Design the lower half of a small worm gearmotor's case. A robot cat has two: one works the eyelids, one the tail. Origin: centre of the motor's front face, x along its shaft, z toward the output, mm.

- Motor: 20.1 across, 15.1 over flats that face ±z, 25 long behind the origin, boss 6.1, terminals at the rear. Worm thrust: 4 N.
- Worm wheel on a 2 x 18 steel pin at (8.6, 10.5), underside at z -1.5. The pin's foot is at z -10. Tooth load: 9 N.
- Output shaft at (3.1, 22.3): journal 3.8, shoulder at z -7.45.
- The upper half meets this one at z 0, over x -26.8 to 19 and y -11.8 to 34.8. It has locating holes at (16.2, 21) and (-24, 23), and takes 2.6 screws from below at (16.2, 32) and (-24, 13.4).
- Mounting screws pass at (16.2, -9) and (-24, 32). The tail's case stands there on 5.5 posts that end at z -9.2.
- 60,000 a year; keep fibres out.

Splitting the case through the motor's axis lets the motor and gears drop in from above, and both halves draw straight from a mould. ABS holds the centres well enough.

The floor lies at z -7.6, just 0.05 mm from the motor's flat, so the flats stop the motor from turning. A rib across its face takes the worm's forward thrust and half encloses the boss, and a second rib holds the motor's side.

The wheel's pin needs a firm root for its 9 N. A boss rises to z -1.65, which leaves 0.15 mm under the wheel. A small blind boss outside carries the hole on to z -10, so the pin stands 8.35 mm deep in a 1.97 mm bore, which grips it below a 0.4 mm lead-in.

The output journal runs in a plain 3.95 mm hole in the 1.6 mm floor. Two drafted pegs locate the upper half. Their bosses are cored from outside to keep the plastic thin. A quarter ring round each mounting hole centres the case on its post.

The model, in CadQuery:

```python
"""Crank case base."""

import math
import cadquery as cq

CASE_WALL = 1.6
DRAFT = 1
PEG_DRAFT = 0.6
BOSS, PILOT, CLEAR = 5.5, 2, 2.9  # for a 2.6 tapping screw
PIN = 2
TIGHT = 0.03
END_PLAY = 0.15
GEAR_PLAY = 0.15  # on the diameter, of the output shaft in its bores
LEAD_IN = 0.4  # chamfer at the mouth of a bore
MODULE = 0.5
PINION, SPUR, WORM_WHEEL = 12, 40, 30
FACE = 3
STAGE = MODULE * (PINION + SPUR) / 2
WORM_D = 6
MOTOR_D = 20.1
MOTOR_BOSS = 6.1


def polar(r, degrees, at=(0, 0)):
    return at[0] + r * math.cos(math.radians(degrees)), at[1] + r * math.sin(math.radians(degrees))


CASE_IN, COLUMN = 7.6, 5.4
CASE_OUT = CASE_IN + CASE_WALL
CASE_CORNERS = [(-24, -9), (16.2, -9), (16.2, 32), (-24, 32)]
CASE_MOUNTS, CASE_SCREWS = [CASE_CORNERS[1], CASE_CORNERS[3]], [CASE_CORNERS[2], (-24, 13.4)]
CASE_DOWELS, DOWEL, GEAR_PIN_FOOT = [(16.2, 21), (-24, 23)], (1.9, 2.5), -10  # dowel: diameter, length
NEST_D, NEST_H = 8.4, 1.4  # a quarter ring at each mounting hole centres the case on its posts
WHEEL_AT = (8.6, (WORM_D + MODULE * WORM_WHEEL) / 2)
SECOND_AT = polar(STAGE, 115, WHEEL_AT)  # the output of the 100:1 gearmotor
JOURNAL_D = 3.8


def rod(d, z0, z1, at=(0, 0)):
    return cq.Workplane(origin=(*at, min(z0, z1))).circle(d / 2).extrude(abs(z1 - z0))


def peg(d, root, tip, at=(0, 0), draft=PEG_DRAFT):
    """A drafted boss or cored hole, d across at its tip."""
    length = abs(tip - root)
    grown = d / 2 + length * math.tan(math.radians(draft))
    way = cq.Vector(0, 0, 1 if tip > root else -1)
    return cq.Workplane(obj=cq.Solid.makeCone(grown, d / 2, length, cq.Vector(*at, root), way))


def cored(d, mouth, end, at=(0, 0)):
    """A drafted screw hole, d across half way down."""
    return peg(d - abs(end - mouth) * math.tan(math.radians(PEG_DRAFT)), mouth, end, at)


def mouth(d, z, into, at=(0, 0), size=LEAD_IN):
    """The lead-in chamfer of a bore that opens at z and runs up (into = 1) or down (-1) from there."""
    cone = cq.Solid.makeCone(d / 2 + size, d / 2 - 0.1, size + 0.1, cq.Vector(*at, z), cq.Vector(0, 0, into))
    return cq.Workplane(obj=cone)


def slab(points, root, tip, draft=DRAFT, grow=0):
    """A drafted extrusion of a polygon, which has its full size at the root."""
    outline = cq.Workplane(origin=(0, 0, root)).polyline(points).close()
    if grow:
        outline = outline.offset2D(grow)
    return outline.extrude(tip - root, taper=draft)


def oblong(x0, x1, y0, y1):
    return [(x0, y0), (x1, y0), (x1, y1), (x0, y1)]


floor, outside, rear = -CASE_IN, -CASE_OUT, CASE_CORNERS[0][0]

# The room in the gear case, between its screw columns
room = slab(CASE_CORNERS, 0, floor, grow=1.2)
for at in CASE_MOUNTS + CASE_SCREWS:
    room = room.cut(peg(COLUMN, floor, 0, at))
half = slab(CASE_CORNERS, 0, outside, grow=1.2 + CASE_WALL).cut(room)

for at in CASE_MOUNTS:
    nest = (
        peg(NEST_D, outside, outside - NEST_H, at)
        .cut(peg(BOSS + 0.1, outside - NEST_H, outside, at, 15))
        .intersect(slab(CASE_CORNERS, outside, outside - NEST_H))
    )
    half = half.union(nest)
for at in CASE_DOWELS:
    half = half.union(peg(4.2, floor, 0, at))

# the motor's cradle
half = half.union(slab(oblong(0.05, 1.5, -11, 6), floor, 0, PEG_DRAFT))
half = half.union(slab(oblong(rear - 2, -12, MOTOR_D / 2 + 0.05, 11.5), floor, 0, PEG_DRAFT))
half = half.cut(cq.Workplane("YZ", origin=(-1, 0, 0)).circle((MOTOR_BOSS + 0.1) / 2).extrude(3))
terminal_window = slab(oblong(rear - 4, rear, -8, 8), 0, -3.3, 3)
half = half.cut(terminal_window)

# the wheel's pin
end, d = -FACE / 2 - END_PLAY, PIN - TIGHT
half = (
    half.union(peg(4.2, floor, end, WHEEL_AT))
    .union(peg(4.6, outside, GEAR_PIN_FOOT - 1.2, WHEEL_AT))
    .cut(rod(d, end, GEAR_PIN_FOOT, WHEEL_AT))
    .cut(mouth(d, end, -1, WHEEL_AT))
)

for at in CASE_DOWELS:
    half = half.union(peg(DOWEL[0], 0, DOWEL[1], at, 3)).cut(cored(PILOT, outside, -CASE_WALL, at))

# the output's bore
d = JOURNAL_D + GEAR_PLAY
half = half.cut(rod(d, floor, outside, SECOND_AT)).cut(mouth(d, floor, -1, SECOND_AT, 0.15))

for at in CASE_MOUNTS + CASE_SCREWS:
    half = half.cut(cored(CLEAR, 0, outside, at))

result = half
```
